This shell closes the underside of a 53 g quadcopter, backs its motors and stands on the floor. Datum: floor, midway between the rotors, nose toward −y.
- Upper shell: meets it at z = 16, arms 10.8 mm and body 34 mm wide; walls stay flush.
- Its 2.8 mm screw bosses end at z = 15.2, at (±49.9, −41.5), (±49.4, 44), (±12, −42), (±9.5, 30). Screws: 1.4 × 4 mm, from below, 3.1 mm into the boss.
- Motors: 7 mm diameter, at (±43.5, ±41.5), ends at z = 7.6, two solder tags on each down to 6.4. They need air. Two 0.55 mm leads rise inboard of each.
- Fitting a propeller pushes an estimated 60 N down a motor's axis.
- Electronics hang to z = 10.8 ahead of y = 10, and 12.7 behind.
- Switch lever: (0, −2.5), tip at z = 8.8, 2 mm travel.
- Camera: 14 mm wide, at (0, −39.5), down to z = 7.8. Its lugs, 2 mm high, straddle the seam, and so does the battery socket, 6 × 3.6 mm, its mouth at (−3.5, 38) and z = 15.6.
- Lamps: one of 3 mm in each arm, at z = 16, shining forward from the front arms and aft from the rear ones.
- Memory card: microSD, 11 mm wide, drawn out at the right flank at y = −18.5.
- The front right and rear left propellers turn anticlockwise and bear a pip; their arms bear one underneath to match.
- No side slides in the mould. 50,000 a year.

The 60 N push settles the feet. In each, a 1.8 mm post ends at z = 7.5, 0.1 mm below the motor, and a ledge lies at 7.4. The post therefore takes the push first, at 60 / 2.54 = 24 MPa, which ABS carries. Three fins below it form the toe.

The shell is injection moulded with 0.95 mm walls and parts at the seam. The foot windows run out through the foot's lower end, and the openings for lugs, socket, lamps and card are open at the seam, so nothing needs a slide.

Under each boss, 0.9 mm of plastic takes the screw's clamp, which leaves 3.1 mm of the 4 mm screw for the boss. A duct 3.0 × 1.2 mm beside each motor guides the leads, and its flared mouth gathers them as the shell goes on. Small tongues reach 1.1 mm inside the upper arms to keep the walls flush. The belly lies at z = 9.7, so the switch lever stands out 0.9 mm for a fingertip.

The part in CadQuery (millimetres):

```python
"""Lower frame."""

import math
import cadquery as cq

ROTOR_X, ROTOR_Y = 43.5, 41.5  # the four rotor axes
SWEEP = 23  # rear arms, from the cross direction
PODS = [(ROTOR_X, -ROTOR_Y, 0), (-ROTOR_X, -ROTOR_Y, 180), (-ROTOR_X, ROTOR_Y, 180 - SWEEP), (ROTOR_X, ROTOR_Y, SWEEP)]  # x, y, outward way
WALL, DRAFT, PLAY = 0.95, 1.5, 0.1
BELLY = 9.7
KEEL = 12.8
SEAM = 16
ARM_HALF, BODY_HALF = 5.4, 17
FRONT_BLEND, REAR_BLEND, TAIL_BLEND = 11, 12, 3
TAIL_HALF, TAIL_Y = 9, 38
KEEL_BEVEL = 0.4
BELLY_HALF, BELLY_FRONT, BELLY_REAR, BELLY_CORNER = 16.6, -35, 11, 2.5  # the underside
SUMP_HALF, SUMP_Y, SUMP_DEEP = 13.3, (9, 26.5), 1.4  # room for the plugs under the flight board
LIGHT_SLOTS, SLOT_LONG, SLOT_HIGH, SLOT_Z = (-25, -8.5), 4.2, 1.5, 15.8  # along each arm from its rotor
RIB_X, RIB_HIGH = -20, 0.9  # a cross rib in each arm
TONGUES_X, TONGUE_LONG, TONGUE_HIGH = (RIB_X, -13), 1.1, 1.1  # keep the walls of the two shells flush
COOLING_X, COOLING_Y, COOLING_SLOT = (-6, -3, 0, 3, 6), 4.5, (1.2, 7)  # air to the boards
POD_R = 6.7
POD_BOTTOM = 11.7
POD_EDGE = 0.4
LUG_X, LUG_HALF, LUG_CORNER = 8.9, 2.7, 1.7
FOOT_WINDOWS = {60: 37, 300: 37}
FOOT_END_R = 2.85
PILLARS = (0, 120, 240)
FOOT_R, FOOT_BORE, FOOT_BOTTOM, MOUTH_R = 4.75, 3.68, 5.2, 3.8
LEDGE_R, END_PLAY = 3.05, 0.2  # the motor is shut in between a lip of the upper shell and a ledge in the foot
ANVIL_D, ANVIL_PLAY = 1.8, 0.1  # a post backs the end cap under the shaft while a propeller is pushed on
DUCT_X, DUCT_HALF, FUNNEL = 5.65, 2.45, 0.6  # the motor leads rise in it, and its mouth gathers them
TOE_ROOT, TOE_TIP, TOE_THICK, TOE_CORE = 3.3, 1.6, 1.1, 2.1
LEAD_IN = 0.3
BOSS_END = 15.2
SCREW_SEAT = 14.3
CLEAR_D = 1.6
WELL_D = 3.1
POD_SCREW_X = 6.4  # a 3 mm driver passes the foot
BODY_SCREWS = [(side * x, y) for x, y in ((12, -42), (9.5, 30)) for side in (1, -1)]
MOTOR_L = 20
MOTOR_TOP = 27.6
PIP_D = 1.4
PIP_HIGH = 0.3
ARM_PIP_X = -11
PLUG_W = 6
PLUG_H = 3.6
SOCKET_L = 7
SOCKET_X, SOCKET_Z = -3.5, 15.6  # the battery socket, in the tail
CAMERA_Y = -39.5
CAMERA_HALF = 7
CAMERA_DEEP = 7.8
CAMERA_LUG, LUG_PINCH = (1.1, 1.5, 2), 0.04  # the frame's seats hold the case by its lugs
RIBBON_SLOT = (9.4, 1.6)
BAY_HALF, BAY_Y = CAMERA_HALF + 0.15, CAMERA_Y + CAMERA_DEEP + 0.3
SWITCH_Y = -2.5
SWITCH_SIZE = (8.5, 3.7, 3.5)
CARD_Y, CARD_SLOT, CARD_X = -18.5, 12.4, -13.5  # microSD, 11 mm wide; its end lies in the belly's notch, which is 3.5 mm deep
LED_X, LED_Y, LED_TURN = -14.6, 0.4, 35  # each lamp is aimed through the outer slot of its arm
LED_D = 3
LED_L = 5.2


def turn(angle):
    return cq.Location((0, 0, 0), (0, 0, 1), angle)


def at_pods(x=0, y=0, z=0):
    """The same place in the frame of each pod."""
    return [cq.Location((px, py, 0), (0, 0, 1), way) * cq.Location((x, y, z)) for px, py, way in PODS]


def in_arms(x, y, z):
    """The same place in each arm, y counted toward the nose on the front arms and toward the tail on the rear ones."""
    return [cq.Location((px, py, 0), (0, 0, 1), way) * cq.Location((x, y * math.copysign(1, px * py), z)) for px, py, way in PODS]


def copies(part, places):
    """The part at each of the places."""
    return cq.Workplane(obj=cq.Compound.makeCompound([part.val().moved(place) for place in places]))


def block(x0, x1, y0, y1, z0, z1, draft=DRAFT, corner=0, edge=0):
    """A box that stands on z0 and narrows toward z1, where its edge may be rounded."""
    base = cq.Sketch().rect(abs(x1 - x0), abs(y1 - y0))
    if corner:
        base = base.vertices().fillet(corner)
    plane = cq.Plane(((x0 + x1) / 2, (y0 + y1) / 2, z0), (1, 0, 0), (0, 0, z1 - z0))
    solid = cq.Workplane(plane).placeSketch(base).extrude(abs(z1 - z0), taper=draft)
    if edge:
        solid = solid.faces(">Z" if z1 > z0 else "<Z").edges().fillet(edge)
    return solid


def turned(*points):
    """A solid of revolution about z from (radius, height) corners."""
    return cq.Workplane("XZ").polyline(points).close().revolve(360, (0, 0, 0), (0, 1, 0))


def post(d, z0, z1, draft=DRAFT):
    """A round post of diameter d at z1 that widens toward its root at z0."""
    return turned((0, z0), (d / 2 + abs(z1 - z0) * math.tan(math.radians(draft)), z0), (d / 2, z1), (0, z1))


def prism(points, x0, x1):
    """A prism along x from (y, z) corners."""
    return cq.Workplane("YZ", origin=(x0, 0, 0)).polyline(points).close().extrude(x1 - x0)


def frame_plan(z, inset):
    """Cross arm, body, swept arms and tail at height z, drawn in from their outline at the seam."""
    arm, slope = ARM_HALF - inset, math.radians(SWEEP)
    edge_y = lambda x, side: ROTOR_Y + (x - ROTOR_X) * math.tan(slope) + side * arm / math.cos(slope)
    arm_end = lambda side: (ROTOR_X - side * arm * math.sin(slope), ROTOR_Y + side * arm * math.cos(slope))
    flank, tail = BODY_HALF - inset, TAIL_Y - inset
    tail_x = lambda y: TAIL_HALF + TAIL_Y - y - inset * math.sqrt(2)  # the tail's corners are cut at 45 degrees
    root_x = (tail_x(0) - edge_y(0, 1)) / (1 + math.tan(slope))
    corners = [((ROTOR_X, -ROTOR_Y - arm), 0), ((ROTOR_X, -ROTOR_Y + arm), 0), ((flank, -ROTOR_Y + arm), FRONT_BLEND + inset),
               ((flank, edge_y(flank, -1)), REAR_BLEND + inset), (arm_end(-1), 0), (arm_end(1), 0),
               ((root_x, edge_y(root_x, 1)), TAIL_BLEND + inset), ((tail_x(tail), tail), TAIL_BLEND - inset)]
    corners += [((-x, y), r) for (x, y), r in reversed(corners)]
    points = [p for p, r in corners]
    plan = cq.Sketch().polygon(points + points[:1])
    for p, r in corners:
        if r:
            plan = plan.vertices(cq.selectors.NearestToPointSelector((*p, 0))).fillet(r).reset()
    return plan.moved(cq.Location((0, 0, z)))


def frame_body(*levels):
    return cq.Workplane().placeSketch(*[frame_plan(z, inset) for z, inset in levels]).loft(ruled=True)


def pod_half(z):
    """A round pod with its screw lug, from the seam to z."""
    end_r = POD_R - abs(z - SEAM) * math.tan(math.radians(DRAFT))
    pod = turned((0, SEAM), (POD_R, SEAM), (end_r, z), (0, z)).faces("<Z").edges().fillet(POD_EDGE)
    return pod.union(block(0, LUG_X, -LUG_HALF, LUG_HALF, SEAM, z, corner=LUG_CORNER, edge=POD_EDGE - 0.1))


def pod_room(z):
    """The hollow of a pod from the seam to z; the lug stays full for its screw."""
    return (
        post(2 * (POD_R - WALL - 0.12), SEAM, z)
        .cut(block(MOUTH_R - 0.6, LUG_X, -LUG_HALF, LUG_HALF, z, SEAM))
        .union(post(2 * MOUTH_R, SEAM, z))
    )


def bay(grow, z):
    """The notch in the nose that takes the camera, from the seam to z; it opens away from the seam."""
    grow += abs(z - SEAM) * math.tan(math.radians(DRAFT))
    return block(-BAY_HALF - grow, BAY_HALF + grow, -ROTOR_Y - 2 * ARM_HALF, BAY_Y + grow, z, SEAM)


def sector(z, half_angle, inner, outer):
    c, s = math.cos(math.radians(half_angle)), math.sin(math.radians(half_angle))
    return (
        cq.Workplane(origin=(0, 0, z))
        .moveTo(inner * c, -inner * s)
        .threePointArc((inner, 0), (inner * c, inner * s))
        .lineTo(outer * c, outer * s)
        .threePointArc((outer, 0), (outer * c, -outer * s))
        .close()
        .val()
    )


def windows(half_angles, inner, sill, end):
    """Openings that bare the motor; each runs out through the foot's lower end, so that the mould needs no slide."""
    openings = []
    for way, half in half_angles.items():
        opening = cq.Solid.makeLoft([sector(sill, half, inner + 0.15, FOOT_R + 0.4), sector(end, half + 2, inner, FOOT_R + 0.6)], True)
        openings.append(opening.moved(turn(way)))
    return cq.Workplane(obj=cq.Compound.makeCompound(openings))


def seam_notches():
    """Openings that lie half in each shell: light slots, the seats of the camera's lugs, the way of its ribbon, the battery socket."""
    long, high = CAMERA_LUG[1] + PLAY, (CAMERA_LUG[2] - LUG_PINCH) / 2
    seat_end = [(long, -high), (long, -1.5 * LEAD_IN), (long + LEAD_IN, 0), (long, 1.5 * LEAD_IN), (long, high)]  # flared at the seam
    slot = cq.Workplane().box(SLOT_LONG, 2 * WALL, SLOT_HIGH).edges("|Y").fillet(0.4)
    lug_seat = prism(seat_end + [(-y, -z) for y, z in seat_end], -WALL, WALL)
    socket_y = TAIL_Y - SOCKET_L - PLAY
    return (
        copies(slot, [place for x in LIGHT_SLOTS for place in in_arms(x, ARM_HALF - WALL / 2, SLOT_Z)])  # those of the rear arms face aft
        .union(copies(lug_seat, [cq.Location((side * (BAY_HALF + WALL / 2), CAMERA_Y, SEAM)) for side in (1, -1)]))
        .union(cq.Workplane(origin=(0, BAY_Y + WALL / 2, SEAM)).box(RIBBON_SLOT[0], 2 * WALL, RIBBON_SLOT[1] + 1))
        .union(cq.Workplane(origin=(SOCKET_X, socket_y, SOCKET_Z))
               .box(PLUG_W + 2 * PLAY, SOCKET_L + 0.5, PLUG_H + 2 * PLAY, centered=(True, False, True)))
        .union(cq.Workplane(origin=(SOCKET_X, socket_y, SOCKET_Z)).box(PLUG_W - 2, 3, PLUG_H - 1.4))  # its two wires
    )


def inner_ribs(floor, bevel):
    """What stands on the floor of the shell: in each arm a cross rib and a lamp's cradle, and in the tail the socket's cradle."""
    root, edge, lip = floor - 0.2, ARM_HALF - WALL / 2, SEAM - PLAY
    corner = [(edge - bevel[0], root), (edge, root + bevel[1])]
    lamp = (
        cq.Workplane("YZ")
        .circle((LED_D + PLAY) / 2)
        .extrude(LED_L, both=True)
        .rotate((0, 0, 0), (0, 0, 1), LED_TURN)
        .translate((0, LED_Y, SEAM))
    )
    cradle = prism([(LED_Y - 1.8, lip), (LED_Y - 1.9, root), *corner, (edge, lip)], 2, 2 + 1.05).cut(lamp)
    rib = [(-edge, floor + RIB_HIGH + 0.2), *[(-y, z) for y, z in corner[::-1]], *corner, (edge, floor + RIB_HIGH + 0.2)]
    ribs = copies(prism(rib, -WALL / 2, WALL / 2), at_pods(RIB_X))
    for place, (x, y, _) in zip(at_pods(LED_X), PODS):
        ribs = ribs.union(copies(cradle if x * y > 0 else cradle.mirror("XZ"), [place]))
    return ribs.union(block(SOCKET_X - PLUG_W / 2 - 1.8, SOCKET_X + PLUG_W / 2 + 0.95, TAIL_Y - SOCKET_L - 1, TAIL_Y - SOCKET_L + 0.8, root, lip, 1))


def body_screws():
    return [cq.Location((x, y, 0)) for x, y in BODY_SCREWS]


def frame_screws():
    return at_pods(POD_SCREW_X) + body_screws()


def belly(inset, z0, z1, edge):
    half = BELLY_HALF - inset
    return block(-half, half, BELLY_FRONT + inset, BELLY_REAR - inset, z0, z1, corner=BELLY_CORNER - inset, edge=edge)


def toe_fin():
    sections = [
        cq.Workplane(origin=((inner + outer) / 2, 0, z)).rect(outer - inner, thick).val()
        for z, inner, outer, thick in (
            (FOOT_BOTTOM, 0, TOE_ROOT, TOE_THICK + 0.2),
            (FOOT_BOTTOM / 2, 0, TOE_ROOT - 0.5, TOE_THICK + 0.1),
            (0, 0.6, TOE_TIP, TOE_THICK),
        )
    ]
    return cq.Workplane(obj=cq.Solid.makeLoft(sections, True))


def lower_skin():
    pod = (
        pod_half(POD_BOTTOM)
        .union(turned((0, POD_BOTTOM), (FOOT_R, POD_BOTTOM), (FOOT_R - 0.1, FOOT_BOTTOM + 1.8), (FOOT_R - 1, FOOT_BOTTOM), (TOE_CORE, FOOT_BOTTOM), (0.8, 0.7), (0, 0.7)))
        .union(block(-DUCT_X, 0, -DUCT_HALF, DUCT_HALF, POD_BOTTOM, FOOT_BOTTOM, 1, corner=1.4))
    )
    for way in PILLARS:  # three fins make the toe
        pod = pod.union(copies(toe_fin(), [turn(way)]))
    return (
        frame_body((SEAM, 0), (KEEL + KEEL_BEVEL, 0.07), (KEEL, KEEL_BEVEL + 0.07))
        .union(belly(0, KEEL + 2 * KEEL_BEVEL, BELLY, 1.2))
        .union(block(-SUMP_HALF - WALL, SUMP_HALF + WALL, SUMP_Y[0], SUMP_Y[1] + WALL, KEEL + 0.2, KEEL - SUMP_DEEP, corner=1.5))
        .union(copies(pod, at_pods()))
        .union(copies(post(PIP_D, KEEL + 0.1, KEEL - PIP_HIGH), at_pods(ARM_PIP_X)[1::2]))
        .cut(bay(0, BELLY - 1))
    )


def lower_room():
    """All that the core forms in the lower shell, before its bosses and ribs."""
    ledge, floor, top = MOTOR_TOP - MOTOR_L - END_PLAY, FOOT_BOTTOM + WALL, POD_BOTTOM + WALL
    foot = (
        pod_room(top)
        .union(turned((0, top), (MOUTH_R, top), (FOOT_BORE + 0.06, top - 0.5), (FOOT_BORE, ledge), (LEDGE_R, ledge), (LEDGE_R - 0.05, floor), (0, floor)))
        .union(block(-DUCT_X + WALL, 0, -DUCT_HALF + WALL, DUCT_HALF - WALL, top, floor, 1, corner=0.5))
        .union(block(-DUCT_X + WALL - FUNNEL, 0, -DUCT_HALF + WALL - FUNNEL, DUCT_HALF - WALL + FUNNEL, top, top - 2 * FUNNEL, 32, corner=1.2))
        .cut(post(ANVIL_D, floor, MOTOR_TOP - MOTOR_L - ANVIL_PLAY))
    )
    return (
        frame_body((SEAM, WALL + 0.02), (KEEL + WALL, WALL + 0.08))
        .union(belly(WALL + 0.02, KEEL + WALL, BELLY + WALL, 0.4))
        .union(block(-SUMP_HALF, SUMP_HALF, *SUMP_Y, KEEL + WALL, KEEL + WALL - SUMP_DEEP, corner=0.6))
        .cut(bay(WALL, BELLY - 1))
        .union(copies(foot, at_pods()))
    )


def lower_openings():
    """What the cavity forms: the feet's windows; and screw wells, cooling slots, the switch's window and the card's notch."""
    cuts = copies(windows(FOOT_WINDOWS, FOOT_END_R, POD_BOTTOM, FOOT_BOTTOM), at_pods())
    cuts = cuts.union(copies(post(WELL_D - 0.2, POD_BOTTOM - 0.5, SCREW_SEAT, 0.6), frame_screws()))
    slots = [(x, COOLING_Y, *COOLING_SLOT) for x in COOLING_X] + [(0, SWITCH_Y, SWITCH_SIZE[0] + 0.8, SWITCH_SIZE[1] + 0.8)]
    for x, y, w, h in slots:
        cuts = cuts.union(block(x - w / 2, x + w / 2, y - h / 2, y + h / 2, BELLY - 0.1, BELLY + WALL, corner=0.4))
    return cuts.union(block(-BODY_HALF - 1, CARD_X, CARD_Y - CARD_SLOT / 2, CARD_Y + CARD_SLOT / 2, BELLY - 0.1, SEAM))


def tongue():
    """Stands on the floor of an arm and reaches up inside the upper shell's wall."""
    inner, face = ARM_HALF - 2 * WALL - 0.15, ARM_HALF - WALL - 0.12
    return prism([(inner - 0.05, KEEL + WALL / 2), (face + 0.4, KEEL + WALL / 2), (face + 0.4, SEAM), (face, SEAM), (face, SEAM + TONGUE_HIGH - 0.3),
                  (face - 0.3, SEAM + TONGUE_HIGH), (inner + 0.05, SEAM + TONGUE_HIGH)], -TONGUE_LONG / 2, TONGUE_LONG / 2)


def make_lower_frame():
    # Cups for the screws, tongues and ribs
    cups = copies(post(WELL_D + 2 * WALL, KEEL + WALL / 2, SEAM), body_screws())
    tongues = copies(tongue(), [place * turn(0 if side * x * y > 0 else 180)
                                for along, side in zip(TONGUES_X, (1, -1)) for place, (x, y, way) in zip(at_pods(along), PODS)])
    seat = turned((0, SEAM), (WELL_D / 2 + 0.2, SEAM), (WELL_D / 2, SEAM - 0.3), (WELL_D / 2, BOSS_END), (CLEAR_D / 2, BOSS_END), (CLEAR_D / 2, SCREW_SEAT), (0, SCREW_SEAT))
    return (
        lower_skin()
        .cut(lower_room())
        .union(cups)
        .union(tongues)
        .union(inner_ribs(KEEL + WALL, (0.2, 0.2)))
        .cut(lower_openings())
        .cut(seam_notches())
        .cut(copies(seat, frame_screws()))  # a seat takes the end of the upper boss
    )


result = make_lower_frame()
```
